A small aluminium connection box sits on the side of an outdoor cable reel. Design what closes its open face.
- Box mouth: 112 x 66 mm outside, 5 mm corner radius, 3 mm walls with a thicker post in each corner.
- Each post has an M3 thread, 7 mm deep; the four stand at 101 x 55 mm centres, in the middle of the mouth.
- A 1 mm rubber gasket lies on the mouth and must end up 0.8 mm thick all round.
- Rain, mud and hosing; it gets knocked when the reel is loaded into a van.
- Crews open it with a hand tool to reach the circuit board and plugs.
- There is 15 mm of free room in front of the mouth.
- 300 a year.

The hard part is the long side, where 101 mm of gasket has no screw. Squeezed to 0.8 mm, a solid rubber of medium hardness pushes back with about 1 MPa, or 3 N per mm along each 3 mm wall. That load would bow a 5 mm plate 0.17 mm; the rubber eases as the lid lifts, so the bow settles near 0.1 mm and leaves the gasket about 0.9 mm thick halfway along. Stiffness grows with the cube of thickness, so this plate is 10 mm thick: it resists bowing eight times as well, and the full load bows it only about 0.02 mm. On the squeezed gasket it stands 10.8 mm out from the mouth, within the 15 mm of free room.

The gasket alone doesn't stop the screws at 0.8 mm, and a hard turn would crush it at the corners. So the sealing face has a land round each screw hole, 0.8 mm high and 6 mm across, which stands on the post through the gasket. The gasket's designer is asked for 6.5 mm screw holes; they leave 2.25 mm of rubber round them at the narrowest. The squeeze halfway along still has to be proved in a hose test.

It is milled from 6061 plate, sealing face, lands and outline first, then turned over. No mould or die is needed at 300 a year. Paint protects it.

The outline follows the box at 112 x 66 mm with 5 mm corners. A 1 mm chamfer takes the sharp edge off the outer face, where hands and van floors meet it. Four 3.4 mm holes have 6 mm counterbores, 3.5 mm deep. M3 x 12 cap screws then reach 4.7 mm into the box's threads, and their heads lie 0.5 mm below the outer face.

The part in build123d (millimetres):

```python
"""Junction lid. Its sealing face lies at z = 0, and its middle at x = 8, y = 0."""

from build123d import *

CLEAR = {2: 2.2, 2.5: 2.7, 3: 3.4, 4: 4.5, 5: 5.5, 6: 6.6}  # clearance holes by screw size
JBOX_X = (-48, 64)
JBOX_HALF = 33
JBOX_POST = 11
JBOX_R = 5
JLID_T = 10
JLID_SINK = (6, 3.5)
JLID_LAND = (6, 0.8)  # across, and high: the lands stand on the box's posts, and stop the screws
JLID_CHAMFER = 1
JLID_SCREWS = [(x, y) for x in (JBOX_X[0] + JBOX_POST / 2, JBOX_X[1] - JBOX_POST / 2) for y in (JBOX_POST / 2 - JBOX_HALF, JBOX_HALF - JBOX_POST / 2)]
Z = Vector(0, 0, 1)


def outline(points, plane=Plane.XY):
    """A closed sketch; a third value rounds that corner (+) or chamfers it (-)."""
    with BuildSketch(plane, mode=Mode.PRIVATE) as sketch:
        Polygon(*[p[:2] for p in points], align=None)
        for x, y, size in [p for p in points if len(p) > 2]:
            corner = sketch.vertices().sort_by_distance((x, y, 0))[0]
            fillet(corner, size) if size > 0 else chamfer(corner, -size)
    return sketch.sketch


def rounded(xs, ys, radius, plane=Plane.XY):
    return outline([(x, y, radius) for x, y in ((xs[0], ys[0]), (xs[1], ys[0]), (xs[1], ys[1]), (xs[0], ys[1]))], plane)


def about(centre, size):
    return centre - size / 2, centre + size / 2


with BuildPart() as part:
    extrude(rounded(JBOX_X, about(0, 2 * JBOX_HALF), JBOX_R), JLID_T, dir=Z)
    chamfer(part.edges().group_by(Axis.Z)[-1], JLID_CHAMFER)
    with Locations(*[(x, y, 0) for x, y in JLID_SCREWS]):
        Cylinder(JLID_LAND[0] / 2, JLID_LAND[1], align=(Align.CENTER, Align.CENTER, Align.MAX))
    with Locations(*[(x, y, JLID_T) for x, y in JLID_SCREWS]):
        CounterBoreHole(CLEAR[3] / 2, JLID_SINK[0] / 2, JLID_SINK[1])

result = part.part
```
